Please design the fairing that closes the corner between a drone's fuselage and the leading edge of its left wing. Measure x outboard from the centreline, y aft from the firewall's front face, z up from the ground.

The fuselage side is a rounded box, widest at z 238. At y 280 its half width is 75 mm and its deck is at z 331; at y 316 these are 76 and 347. Your part stays on the fuselage for good and must end at y 316, where the next shell begins.

The wing's leading edge runs from y 289 at the centreline to y 302 at x 120. Its nose radius is 5.6 mm, centred 10.5 mm above a flat underside at z 308 that rises 0.5° outboard. The upper face climbs at 41° behind the nose; the lower one falls at 5.4° and turns flat only near y 350. The wing is often removed: it moves 40 mm aft, then lifts. Only air loads at 22 m/s act here. We need five a year.

The fairing has to follow two curved neighbours, and at five a year a mould makes no sense. I print it in PA12 powder, then sand and paint it, with the glue faces masked.

The outer shape is a loft of rounded noses. Near the fuselage it starts at about y 274 and stands about 41 mm high, from z 301 to 342. By x 120 it has drawn back to y 299, only 3 mm ahead of the wing's own nose. The lower lip rises as it goes outboard, and comes level with the wing's flat underside at about x 100.

The inner side is the fuselage's surface with 0.05 mm left for glue. The wing's side is the wing section grown by 0.4 mm, so the wing slides in and out without rubbing off paint. That socket is open to the rear, because the wing leaves that way. The back is cut flat at y 316 to clear the next shell.

The part in FreeCAD (millimetres):

```python
"""Left cuff."""

import math
import FreeCAD as App
import Part
from FreeCAD import Vector

GLUE = 0.05  # glue line
FUSELAGE = [
    (6, 55, 174, 276, 10, 9), (60, 61, 171, 285, 7, 4.5), (130, 67, 170, 294, 6, 3.4), (190, 71, 170, 303, 6, 3.3),
    (240, 74, 170, 316, 6, 3.5), (280, 75, 170, 331, 6, 3.8), (316, 76, 170, 347, 6, 4), (380, 75, 173, 350, 6, 4.4),
    (474, 72, 180, 346, 6, 4.4), (560, 67, 182, 330, 6, 4), (624, 62, 183, 307, 6, 3.5), (745, 51, 184, 298, 6, 3),
    (800, 45, 187, 294, 5.5, 3), (960, 34, 196, 283, 4.5, 3), (1120, 25, 205, 274, 4, 3), (1330, 13, 214, 268, 3.5, 3)]
WIDEST_Z = 238
FIREWALL = 6
NOSE_END = 316
CUFF = [(45, 272, 292, 341), (60, 274, 293, 342), (72, 285, 300, 341.5), (85, 292, 306, 340.5), (102, 296.5, 308.5, 339), (120, 299, 309, 337.5)]
WING_SECTION = [(0.17, 0, 120), (-0.02, 0.018, 5.6), (0.07, 0.097, 18), (0.17, 0.123, 55), (0.29, 0.13, 130), (0.42, 0.124, 160), (0.58, 0.099, 200)]
WING_Y = 288
WING_Z = 308
DIHEDRAL = 0.5
TAPER_SPAN = 1190
WING_PLAY = 0.4


def spline(points, start, end):
    """A smooth cubic through the points at parameters 0, 1, 2 and so on, with the given derivatives at its ends."""
    last = len(points) - 1
    poles = [points[0] + start * (1 / 3), *points[1:-1], points[-1] - end * (1 / 3)]
    for _ in range(30):
        for i in range(1, last):
            before = 1 / 4 if i == 1 else 1 / 6
            after = 1 / 4 if i == last - 1 else 1 / 6
            poles[i] = (points[i] - poles[i - 1] * before - poles[i + 1] * after) * (1 / (1 - before - after))
    curve = Part.BSplineCurve()
    curve.buildFromPolesMultsKnots(
        [points[0], *poles, points[-1]], [4] + [1] * (last - 1) + [4], [float(i) for i in range(last + 1)], False, 3)
    return curve.toShape()


def station(y):
    """The fuselage's sizes at y, on curves through its rows that never overshoot them."""
    k = max(i for i, row in enumerate(FUSELAGE[:-1]) if row[0] <= y)

    def slope(i, column):
        pairs = [(FUSELAGE[j], FUSELAGE[j + 1]) for j in (max(i - 1, 0), min(i, len(FUSELAGE) - 2))]
        p, q = ((b[column] - a[column]) / (b[0] - a[0]) for a, b in pairs)
        return 2 * p * q / (p + q) if p * q > 0 else 0

    a, b = FUSELAGE[k], FUSELAGE[k + 1]
    h = b[0] - a[0]
    t = (y - a[0]) / h
    return [(1 + 2 * t) * (1 - t) ** 2 * a[c] + t * (1 - t) ** 2 * h * slope(k, c) + t * t * (3 - 2 * t) * b[c] + t * t * (t - 1) * h * slope(k + 1, c) for c in range(1, 6)]


def hoop(y, depth):
    """The fuselage's outline at y, depth under its skin."""
    half, belly, deck, below, above = station(y)
    edges = []
    for way, high, power in ((1, deck - WIDEST_Z, above), (-1, WIDEST_Z - belly, below)):
        points = []
        for k in range(25):
            c, s = math.cos(k * math.pi / 24), math.sin(k * math.pi / 24)
            r = (abs(c) ** power + abs(s) ** power) ** (1 / power)
            points.append(Vector(way * (half - depth) * c / r, y, WIDEST_Z + way * (high - depth) * s / r))
        rise = Vector(0, 0, way * (high - depth) * math.pi / 24)
        edges.append(spline(points, rise, rise * -1))
    return Part.Wire(edges)


def hull(y0, y1, depth=0):
    steps = max(round((y1 - y0) / 16), 3)
    return Part.makeLoft([hoop(y0 + (y1 - y0) * k / steps, depth) for k in range(steps + 1)], True, False, False, 8)


class Panel:
    """A straight-tapered flying surface: x runs out along the span, y aft, z through its thickness.
    Its skins lie flat between rolled bends. Corners are (part of chord, height in chords, outer radius), from below round the nose;
    flap is the distance of the rear spar from the section's sharp end."""

    def __init__(self, corners, root, tip, length, sweep, flap):
        self.corners, self.root, self.tip, self.length, self.sweep, self.flap = corners, root, tip, length, sweep, flap
        ring = [(1, 0), *(c[:2] for c in corners), (1, 0)]
        self.normals = [self.ruling(*a).cross(self.point(0, *b) - self.point(0, *a)).normalize() for a, b in zip(ring, ring[1:])]
        self.aft = (self.normals[-1] + self.normals[0]).normalize()
        self.up = (self.normals[-1] - self.normals[0]).normalize()
        self.wedge = self.normals[-1].getAngle(self.up)

    def chord(self, x):
        return self.root + (self.tip - self.root) * x / self.length

    def point(self, x, u, v=0):
        return Vector(x, self.sweep * x / self.length + u * self.chord(x), v * self.chord(x))

    def ruling(self, u, v=0):
        return (self.point(self.length, u, v) - self.point(0, u, v)).normalize()

    def bends(self):
        """Each bend's axis (a point and a direction), outer radius, and the outward normals before and after it."""
        return [(self.point(0, u, v) - (a + b) * (r / (1 + a.dot(b))), self.ruling(u, v), r, a, b) for (u, v, r), a, b in zip(self.corners, self.normals, self.normals[1:])]

    def half_thick(self, back, depth=0):
        return back * math.tan(self.wedge) - depth / math.cos(self.wedge)

    def rear(self, x, depth, back, side):
        """A point back from the sharp end: on the lower face (side -1) or on the upper one (1)."""
        p, along = self.point(x, 1) - self.aft * back + self.up * (side * self.half_thick(back, depth)), self.ruling(1)
        return p + along * ((x - p.x) / along.x)

    def section(self, x, depth, back):
        first = self.rear(x, depth, back, -1)
        edges, last = [], first
        for centre, along, r, a, b in self.bends():
            arc = [centre + n * (r - depth) for n in (a, (a + b).normalize(), b)]
            arc = [p + along * ((x - p.x) / along.x) for p in arc]
            edges += [Part.makeLine(last, arc[0]), Part.Arc(*arc).toShape()]
            last = arc[2]
        end = self.rear(x, depth, back, 1)
        return Part.Wire([*edges, Part.makeLine(last, end), Part.makeLine(end, first)])

    def solid(self, x0, x1, depth, back):
        return Part.makeLoft([self.section(x, depth, back) for x in (x0, x1)], True, True)


WING = Panel(WING_SECTION, root=340, tip=146, length=TAPER_SPAN, sweep=124, flap=50)
WING_AT = App.Placement(Vector(0, WING_Y, WING_Z), App.Rotation(Vector(0, 1, 0), -DIHEDRAL))


def wing_socket():
    return WING.solid(-3, CUFF[-1][0] + 10, -WING_PLAY, WING.flap).transformed(WING_AT.toMatrix())


def make_cuff():
    # Fairs the left wing's leading edge into the nose; it is sintered apart from the shell
    wires = []
    for x, front, low, high in CUFF:
        back, mid = NOSE_END + 2, (low + high) / 2 - 2
        bottom, top = Vector(x, back, low), Vector(x, back, high)
        nose = spline([bottom, Vector(x, front, mid), top], Vector(0, front - back, 0) * 1.9, Vector(0, back - front, 8) * 1.5)
        wires.append(Part.Wire([nose, Part.makeLine(top, bottom)]))
    piece = Part.makeLoft(wires, True, False, False, 8)
    piece = piece.cut(hull(FIREWALL, NOSE_END + 4, -GLUE))
    piece = piece.cut(wing_socket())
    return piece.cut(Part.makeBox(200, 20, 200, Vector(0, NOSE_END, 200)))


result = make_cuff()
Part.show(result)
```
